A wing half of our test aircraft slides onto two rods through a pair of tubes. At the tubes' outer ends something must tie them to each other and to the skin, and that is your part. We need four a year, left and right.

It stands square to the span between two foam blocks 3 mm apart. At its outboard face the chord is 312.8 mm, growing by 0.355 mm for each millimetre towards the root. Heights per mille, at 0/1/4/9/16/25/36/49/64/81/100% from the nose: upper 0/27/57/88/115/131/135/125/103/65/0, lower 0/-15/-16/-8/4/17/32/46/54/43/0. The skin's inside lies 0.25 mm outside that line. Filler takes the last 13.5% of the chord.

The tubes are 12 mm across. From the trailing edge they lie 267 mm forward and 25 mm above the chord line, and 159 mm forward and 29 mm above. Up to 65 N of lift may come through the rear one alone.

Plywood, 3 mm thick, fills the space between the blocks, takes glue on every side and is laser-cut in one pass. At the rear tube 65 N presses on 12 x 3 mm, which is 1.8 MPa, little for plywood.

A laser cuts edges square, but the wing tapers. I therefore cut the outline to the section at the outboard face, the smaller one. Cut to the inboard face, the rib would stand up to 1 mm proud at the nose and lift the skin. This way the taper opens a small wedge over the top and round the nose, which the glue fills. Along the hollow underside it works the other way: the gap narrows towards the inboard face, to 0.04 mm at the tightest, about a tenth of the chord from the nose. As drawn that clears the skin, but a cut 0.1 mm oversize would not, so sand the lower edge flush with the foam before the skin goes on. The outline leaves 0.2 mm under the skin at the outboard face and stops at 86.5% of the chord, where the filler starts.

Both tube holes are 12.2 mm, a glue fit. A flat plate with plain holes can be turned over, so one drawing makes left and right.

The part in CadQuery (millimetres):

```python
"""Inner rib."""

import cadquery as cq

SPAN = 524
ROOT_CHORD, TIP_CHORD = 376, 190
UPPER = (0, 27, 57, 88, 115, 131, 135, 125, 103, 65, 0)  # per mille of the chord, at 0, 1, 4, 9 ... 100% of it
LOWER = (0, -15, -16, -8, 4, 17, 32, 46, 54, 43, 0)
BOND = 0.25
RIB, INNER_RIB_X = 3, 175
RIB_GAP = 0.2
CORE_END = 0.93
FRONT_ROD, REAR_ROD = (-267, 25), (-159, 29)
SOCKET_HOLE = 12.2
X = cq.Vector(1, 0, 0)
TAPER = (TIP_CHORD - ROOT_CHORD) / SPAN
STATIONS = [k / (len(UPPER) - 1) for k in range(1 - len(LOWER), len(UPPER))]
AEROFOIL = cq.Edge.makeSpline(
    [cq.Vector(0, u * u - 1, v / 1000) for u, v in zip(STATIONS, LOWER[:0:-1] + UPPER)],
    tangents=[cq.Vector(0, -2, 0.64), cq.Vector(0, 2, -0.84)],
    parameters=STATIONS,
    scale=False,
)


def wing_normal(u):
    point = AEROFOIL.positionAt(u, mode="parameter")
    return (X + point * TAPER).cross(AEROFOIL.tangentAt(u, mode="parameter")).normalized()


def wing_point(u, x, out=0.0):
    """A point of the section at x, so far outside the core's surface."""
    normal = wing_normal(u)
    flat = cq.Vector(0, normal.y, normal.z)
    point = AEROFOIL.positionAt(u, mode="parameter") * (ROOT_CHORD + TAPER * x) + flat * (out / flat.dot(flat))
    return point.y, point.z


def wing_curve(x, out, start, end):
    return [wing_point(start + (end - start) * k / 40, x, out) for k in range(41)]


x = INNER_RIB_X + RIB
upper = wing_curve(x, BOND - RIB_GAP, 0, CORE_END)
lower = wing_curve(x, BOND - RIB_GAP, -CORE_END, 0)
parameters = [k / 40 for k in range(41)]

result = (
    cq.Workplane("XY")
    .spline(upper, parameters=parameters)
    .lineTo(*lower[0])
    .spline(lower, parameters=parameters)
    .close()
    .pushPoints([FRONT_ROD, REAR_ROD])
    .circle(SOCKET_HOLE / 2)
    .extrude(RIB)
)
```
